This is the back half of a hand-held laboratory pipette's handle, 3,000 a year, wiped with ethanol; heights are from the pipette's lower end, depths rearward from its axis. It meets the front half on a plane leaning back 0.15 mm per mm from height 115, takes that half's 1.2 mm tongue, and is drawn to it by screws from behind at ±12.3 mm, height 205, and ±9.2 mm, height 151, which also clamp a circuit board (rear face at depth 1.2, pressed by buttons at heights 188 and 195) and chassis lugs (depth 1.0). It also houses a 20 x 27 x 8 mm cell at height 224.9 with 2.2 mm for a pad, a 31.2 x 43 mm door at height 223 and depth 23.2 that passes on a 50 N lift, half of two 3 mm contact necks at height 217 and of a 4 x 8.6 mm socket at 230, and a foot inside a 19.7 mm ring from height 109, round the chassis's own 17 mm foot.

A tough skin that stands ethanol, with many seats inside, suits moulded PC-ABS. The wall is 2 mm. Every post, cup and recess runs front to back, so the tool opens without slides.

The rim keeps a 0.95 mm outer edge, with a 1.35 mm deep step behind it for the 1.2 mm tongue. Four posts reach forward to the board and the lugs, so the closing screws clamp both. Their heads sit in 4.6 mm cups at depths 17.6 and 10.5, which keeps the screws to 22 and 16 mm.

The cell's well leaves 0.25 mm a side, and a 14 x 16 mm opening in its floor passes the plug. Two posts on the centre line take the door's screws. Two 2.4 mm props at height 186.5 back the board behind the buttons. The foot is half of a 19.4 mm spigot, bored 17.2 mm for the chassis's foot. The screws close the halves; the ring, 0.3 mm wider than the spigot, only keeps them from parting there by more than about that much.

CAD program (build123d, mm):

```python
"""Rear shell."""

import math
from bisect import bisect
from functools import cache
from itertools import accumulate
from build123d import *

DRAFT = 0.6
PILOT_D = 1.8
CLEAR_D = 2.5
BOSS_D = 4.6
CUP_D = 4.6
GRIP_Z = 115
SPIGOT_D = 19.4
SPIGOT_Z = 109
FOOT_D = 17
LUG_X, LUG_Z, LUG_T = 9.2, 151, 2
HANDLE = [
    (GRIP_Z, 11.5, -11.5, 11.5, 2, 2),
    (128, 12.3, -13.5, 13.5, 2.1, 2.1),
    (145, 13.5, -17.5, 18, 2.3, 2.4),
    (162, 14.9, -22, 23.5, 2.55, 2.8),
    (172, 15.7, -24, 25, 2.45, 3),
    (177, 16.1, -23.5, 25, 2.35, 3),
    (180, 16.3, -19.5, 25, 2.35, 3),
    (182, 16.5, -12.5, 25, 2.7, 3),
    (184.5, 16.7, -8.5, 25, 3.4, 3),
    (189, 17.1, -7.3, 25, 4.2, 3.2),
    (203, 18.2, -7.2, 25, 5.2, 4.5),
    (221, 19, -7.2, 25, 6, 4.5),
    (236, 18.3, -7, 25, 5.5, 4.5),
    (240.5, 17.7, -4.5, 25, 4.5, 4.5),
    (244.5, 16.6, 3, 25, 3.3, 4.5),
    (247.5, 13.5, 11, 24.7, 2.8, 3.5),
    (249.5, 8, 17, 23.5, 2.5, 2.5),
]
WALL, LIP_H, SEAM_SLOPE = 2, 1.2, 0.15
BOARD_T, BOARD_SCREW = 1.2, (12.3, 205)  # its face lies at y = 0
BOARD_EDGE = [(12.8, 183.5), (13.9, 192), (15.1, 204), (15.1, 233), (12.5, 237)]
CONTACT_Z = 217
CONTACT_NECK = 3
SOCKET_Z = 230
SOCKET = (4, 8.6)
DOOR_Y, DOOR_SIZE, DOOR_Z, DOOR_SCREW_Z = 23.2, (30.4, 43), 223, (208.6, 241.2)
CELL = (20, 8, 27)
CELL_Z = 224.9
PAD_ROOM = 2.2
WELL_Y = DOOR_Y - CELL[1] - PAD_ROOM


def level(z):
    return Plane.XY.offset(z)


def facing(y):
    """The plane for outlines seen from the front; its normal points at the user."""
    return Plane.XZ.offset(-y)


def post(x, z, d, y0, y1, draft=DRAFT):
    """A round post or core pin along y, d across at y0 and widening toward y1."""
    length = abs(y1 - y0)
    plane = Plane((x, y0, z), x_dir=(1, 0, 0), z_dir=(0, y1 - y0, 0))
    if not draft:
        return Solid.make_cylinder(d / 2, length, plane)
    return Solid.make_cone(d / 2, d / 2 + length * math.tan(math.radians(draft)), length, plane)


def brick(x, y, z):
    """A box between two values on each axis."""
    return Solid.make_box(*(abs(b - a) for a, b in (x, y, z)), Plane((min(x), min(y), min(z))))


def seam(z):
    """Where the two shells meet: a plane that leans back."""
    return SEAM_SLOPE * (z - GRIP_Z)


@cache
def stations(wall=0.0, count=50):
    """HANDLE at even steps on curves that never overshoot it, moved inward by wall."""
    steps = [math.hypot(b[0] - a[0], max(abs(v - u) for u, v in zip(a[1:4], b[1:4]))) for a, b in zip(HANDLE, HANDLE[1:])]
    rates = [[(v - u) / h for u, v in zip(a, b)] for a, b, h in zip(HANDLE, HANDLE[1:], steps)]
    slopes = [rates[0], *([2 * p * q / (p + q) if p * q > 0 else 0 for p, q in zip(a, b)] for a, b in zip(rates, rates[1:])), rates[-1]]
    run, rows = [0, *accumulate(steps)], []
    for s in (run[-1] * i / (count - 1) for i in range(count)):
        k = min(bisect(run, s), len(steps)) - 1
        t, h = (s - run[k]) / steps[k], steps[k]
        rows.append([(1 + 2 * t) * (1 - t) ** 2 * a + t * (1 - t) ** 2 * h * p + t * t * (3 - 2 * t) * b + t * t * (t - 1) * h * q
                     for a, b, p, q in zip(HANDLE[k], HANDLE[k + 1], slopes[k], slopes[k + 1])])
    inner = []
    for k, row in enumerate(rows):
        a, b = rows[max(k - 1, 0)], rows[min(k + 1, count - 1)]
        leans = [math.atan2(out * (a[i] - b[i]), b[0] - a[0]) for i, out in ((1, 1), (2, -1), (3, 1))]
        drop = wall * max(0, *map(math.sin, leans)) - wall * max(0, 1 - k / 3)
        sizes = [v - out * min((wall - max(drop, 0) * math.sin(lean)) / math.cos(lean), 1.1 * wall) for v, out, lean in zip(row[1:4], (1, -1, 1), leans)]
        inner.append((row[0] - drop, *sizes, *row[4:]))
    return inner


def arch(z, half, y0, y1, n):
    """Half a section, from the seam at y0 to the crown at y1; n is 2 for an ellipse and more for a fuller one."""
    lean, fine = 0.04 * (n - 2) * min(abs(y1 - y0), half) / 2, []
    for k in range(201):
        cos, rise = math.cos(k * math.pi / 200), math.sin(k * math.pi / 200) ** (2 / n) if 0 < k < 200 else 0
        fine.append(Vector((half - lean * rise) * math.copysign(abs(cos) ** (2 / n), cos), y0 + (y1 - y0) * rise, z))
    run = [0, *accumulate((b - a).length for a, b in zip(fine, fine[1:]))]
    spots = [(bisect(run, s := run[-1] * k / 16) - 1, s) for k in range(1, 16)]
    points = [fine[0], *(fine[i] + (fine[i + 1] - fine[i]) * ((s - run[i]) / (run[i + 1] - run[i])) for i, s in spots), fine[-1]]
    ways = [Vector(-lean, way * (y1 - y0), 0).normalized() * (run[-1] / 16) for way in (1, -1)]
    return Wire([Edge.make_spline(points, ways, parameters=list(range(17)), scale=False), Edge.make_line(fine[-1], fine[0])])


@cache
def skin(side, wall=0.0):
    """The solid front (-1) or rear (1) half of the handle; with wall, the room in it, which reaches past the seam."""
    past = (LIP_H + 0.2 if side < 0 else -0.5) * wall / WALL
    return Solid.make_loft([arch(z, half, seam(z) + past, *((front, full) if side < 0 else (back, round_)))
                            for z, half, front, back, full, round_ in stations(wall)])


def lip(wall, y0, y1):
    """All within the rim, from wall under the skin, between y0 and y1 behind the seam."""
    right = [Vector(half, seam(z) + y0, z) for z, half, *_ in stations(wall)]
    left = [Vector(-p.X, p.Y, p.Z) for p in right]
    rim = Wire([Edge.make_spline(right), Edge.make_line(right[-1], left[-1]), Edge.make_spline(left[::-1]), Edge.make_line(left[0], right[0])])
    return Solid.extrude(Face(rim), (0, y1 - y0, 0))


def outline(points, radii, grow):
    """A face bounded by arcs through points (corner, middle, corner, ...), with its corners rounded, grown all round."""
    ends = [*points, points[0]]
    with BuildSketch(mode=Mode.PRIVATE) as sketch:
        with BuildLine():
            for k in range(0, len(points), 2):
                ThreePointArc(*ends[k:k + 3])
        make_face()
        for corner, radius in zip(points[::2], radii):
            fillet(sketch.vertices().sort_by_distance((*corner, 0))[0], radius)
    arcs = [Edge.make_three_point_arc(*(p + (p - arc.arc_center).normalized() * grow * (1 if bulges(arc, sketch.face()) else -1) for p in (arc @ 0, arc @ 0.5, arc @ 1))) for arc in sketch.edges()]
    face = Face(Wire(arcs))
    return face if face.normal_at().Z > 0 else -face


def bulges(arc, face):
    return face.is_inside(arc @ 0.5 + (arc.arc_center - arc @ 0.5).normalized() * 0.05)


def door_outline(grow=0):
    (w, h), z = DOOR_SIZE, DOOR_Z
    return outline([(w / 2 - 1, z + h / 2 - 1), (0, z + h / 2), (1 - w / 2, z + h / 2 - 1), (-w / 2 - 0.4, z), (-w / 2, z - h / 2), (0, z - h / 2 - 0.1), (w / 2, z - h / 2), (w / 2 + 0.4, z)], (5, 5, 2, 2), grow)


def slab(face, y0, y1):
    """An outline of the face, drawn out from y0 to y1."""
    return Solid.extrude(facing(y0) * face, (0, y1 - y0, 0))


def drafted(shape, y0, y1, draft=1):
    """The same with draft: shape(grow) has its size at y0 and widens toward y1."""
    return Solid.make_loft([facing(y) * shape(grow).outer_wire() for y, grow in ((y0, 0), (y1, abs(y1 - y0) * math.tan(math.radians(draft))))], ruled=True)


def block(x, z, w, h, r, y0, y1, draft=1):
    """A rounded box along y, w x h at y0 and widening toward y1."""
    with BuildSketch(mode=Mode.PRIVATE) as sketch:
        RectangleRounded(w, h, r)
    face = facing(y0) * Pos(x, z) * sketch.face()
    return Solid.extrude_taper(face if y1 < y0 else -face, (0, y1 - y0, 0), -draft)


SHELL_SCREWS = [(side * x, z, seat, length) for side in (-1, 1) for x, z, seat, length in ((*BOARD_SCREW, 17.6, 22), (LUG_X, LUG_Z, 10.5, 16))]


def seam_notches(side):
    """Half seats in the rim for the two charging contacts and the adapter's socket."""
    seats = [Solid.make_cylinder(CONTACT_NECK / 2 + 0.05, 8, Plane((way * 14, seam(CONTACT_Z), CONTACT_Z), z_dir=(way, 0, 0))) for way in (-1, 1)]
    thick, wide = (size / 2 + 0.1 for size in SOCKET)
    seats.append(Pos(0, seam(SOCKET_Z), SOCKET_Z) * brick((14, 22), (-thick, thick), (-wide, wide)))
    reach = CONTACT_NECK / 2 + 0.05
    return seats + [brick((way * 14, way * 22), (seam(CONTACT_Z), seam(CONTACT_Z) - 2 * side), (CONTACT_Z - reach, CONTACT_Z + reach)) for way in (-1, 1)]


def spigot(side):
    """Half of the round spigot that the neck ring covers."""
    return Solid.make_cylinder(SPIGOT_D / 2, GRIP_Z + 0.5 - SPIGOT_Z, level(SPIGOT_Z)) & brick((-12, 12), (0, side * 12), (SPIGOT_Z, GRIP_Z + 1))


FOOT_ROOM = Solid.make_cylinder(FOOT_D / 2 + 0.1, SPIGOT_Z + 10)


def rear_recesses():
    """What the back sinks into the rear shell: the door's seat, the cell's well and the screw cups."""
    return [slab(door_outline(0.15), DOOR_Y, 28), block(0, CELL_Z, CELL[0] + 0.5, CELL[2] + 0.5, 1, WELL_Y, 28),
            *(post(x, z, CUP_D, seat, 28) for x, z, seat, _ in SHELL_SCREWS)]


@cache
def make_rear_shell():
    with BuildPart() as inside:
        add(drafted(lambda grow: door_outline(1.5 + grow), DOOR_Y - 1.3, 28))
        add(block(0, CELL_Z, CELL[0] + 3, CELL[2] + 3, 2.2, WELL_Y - 1.3, 28))
        for x, z, seat, _ in SHELL_SCREWS:
            add([post(x, z, BOSS_D, BOARD_T if z > LUG_Z else LUG_T / 2, 28), post(x, z, CUP_D + 2.4, seat - 1.5, 28)])
        add([post(0, z, BOSS_D, DOOR_Y - 5.2, 28) for z in DOOR_SCREW_Z])
        add([post(side * 11.2, BOARD_EDGE[0][1] + 3, 2.4, BOARD_T, 28) for side in (-1, 1)])  # props behind the buttons
    with BuildPart() as openings:
        add([FOOT_ROOM, *seam_notches(1), *rear_recesses()])
        add(block(0, CELL_Z, 14, 16, 2, WELL_Y - 2, DOOR_Y))  # passes the cell's plug
        add([post(x, z, CLEAR_D, 0, seat + 1) for x, z, seat, _ in SHELL_SCREWS])
        add([post(0, z, PILOT_D - 0.1, DOOR_Y - 6, 28) for z in DOOR_SCREW_Z])
    with BuildPart() as shell:
        add([skin(1), spigot(1)])
        add([lip(WALL / 2 - 0.05, -0.6, LIP_H + 0.15), skin(1, WALL)], mode=Mode.SUBTRACT)
        add(inside.part & skin(1, WALL / 2).fuse(lip(WALL + 0.3, -25, 0.5)))
        add(openings.part, mode=Mode.SUBTRACT)
    return shell.part


result = make_rear_shell()
```
